Datum: the spindle's axis; distances run outwards along the plunger.

- It locates a spindle by dropping into one of 24 notches, with no play in the notch.
- Notches: 10 mm wide at 88 mm, 12 degrees included, with straight flanks in to 81 mm.
- Sleeve: 18 mm bore from 97 to 146 mm, honed to this part.
- Pinion: module 1, 17 teeth, 20 degrees, its axis at 124 mm and 16.5 mm to one side. It draws the plunger 8 mm and keeps it from turning.
- End stop: a flat face at 153 mm.
- Spring: 9 mm outside, between 107 and 156 mm when seated; 81 to 113 N.
- Side load: 1.2 kN at the tip if the spindle's lock slips.
- Oily, with some chips. 600 a year.

The flanks, the rack and the sliding diameter all wear, while the body has to stand knocks. That points to 20MnCr5, turned, with wedge and rack cut, then case-hardened and ground.

The wedge has the notch's own 12 degrees. Its tip stands at 82 mm, 8.7 mm wide, so it seats on both flanks before it can touch the bottom. A 5 mm radius carries the flanks out to the full diameter.

The body is 63 mm long and ends at 145 mm, which leaves exactly the 8 mm stroke before the stop. Seven rack gaps cover that stroke. A 9.5 mm pocket, 38 mm deep, houses most of the spring. Between pocket and rack root the wall is 2 mm, so the case is held to 0.4 mm and a tough core remains. The diameter is ground for 0.005 mm of play in the sleeve.

The part in build123d (millimetres):

```python
"""Plunger. Z runs outwards from its tip, which stands 82 mm from the spindle's axis when seated; the pinion is on the +X side."""

from math import pi, radians, tan
from build123d import *

EDGE = 0.5
MASTER_R = 88
NOTCH_W = 10
WEDGE = 6
PLUNGER_R = 9
PLUNGER_L = 63
TIP_AT = 82
WEDGE_L = 8
RUN_OUT = 5
POCKET_D = 9.5
POCKET_L = 38
INDEX_TEETH = 17
BACKLASH = 0.1
SHAFT_AT = (-124, 1 - PLUNGER_R - INDEX_TEETH / 2)
RACK_GAPS = [-SHAFT_AT[0] - TIP_AT + pi * k for k in range(-4, 3)]
DOWN = (Align.CENTER, Align.CENTER, Align.MAX)


def rod(r, z0, z1, edge=EDGE):
    return [(r - edge, z0), (r, z0 + edge), (r, z1 - edge), (r - edge, z1)]


def turned(outside, inside=None, mode=Mode.ADD):
    inside = inside or [(0, outside[0][1]), (0, outside[-1][1])]
    with BuildSketch(Plane.XZ) as section:
        Polygon(*outside, *inside[::-1], align=None)
    revolve(section.sketch, Axis.Z, mode=mode)


def hole(d, depth):
    Cylinder(d / 2, depth, align=DOWN, mode=Mode.SUBTRACT)


def flank(x):
    """Half the width of notch and wedge, x from the spindle's axis."""
    return NOTCH_W / 2 - (MASTER_R - x) * tan(radians(WEDGE))


PLUNGER_FIT = PLUNGER_R - 0.005 / 2  # the sleeve is honed to the plunger once it is pressed in
PLUNGER = rod(PLUNGER_FIT, 0, PLUNGER_L)

with BuildPart() as plunger:
    turned(PLUNGER)
    with BuildSketch(Plane.XZ):
        with BuildLine():
            side = Line((flank(TIP_AT - 1), -1), (flank(TIP_AT + WEDGE_L), WEDGE_L))
            sweep_out = JernArc(side @ 1, side % 1, RUN_OUT, WEDGE - 90)
            Polyline(sweep_out @ 1, ((sweep_out @ 1).X, -1), side @ 0)
        make_face()
        mirror(about=Plane.YZ)
        with Locations([(PLUNGER_R - 1, z) for z in RACK_GAPS]):
            half = lambda x: pi / 4 + BACKLASH / 2 + x * tan(radians(20))
            Polygon((-1.25, -half(-1.25)), (1.2, -half(1.2)), (1.2, half(1.2)), (-1.25, half(-1.25)), align=None)
    extrude(amount=PLUNGER_R, both=True, mode=Mode.SUBTRACT)
    with Locations((0, 0, PLUNGER_L)):
        hole(POCKET_D, POCKET_L)

result = plunger.part
```
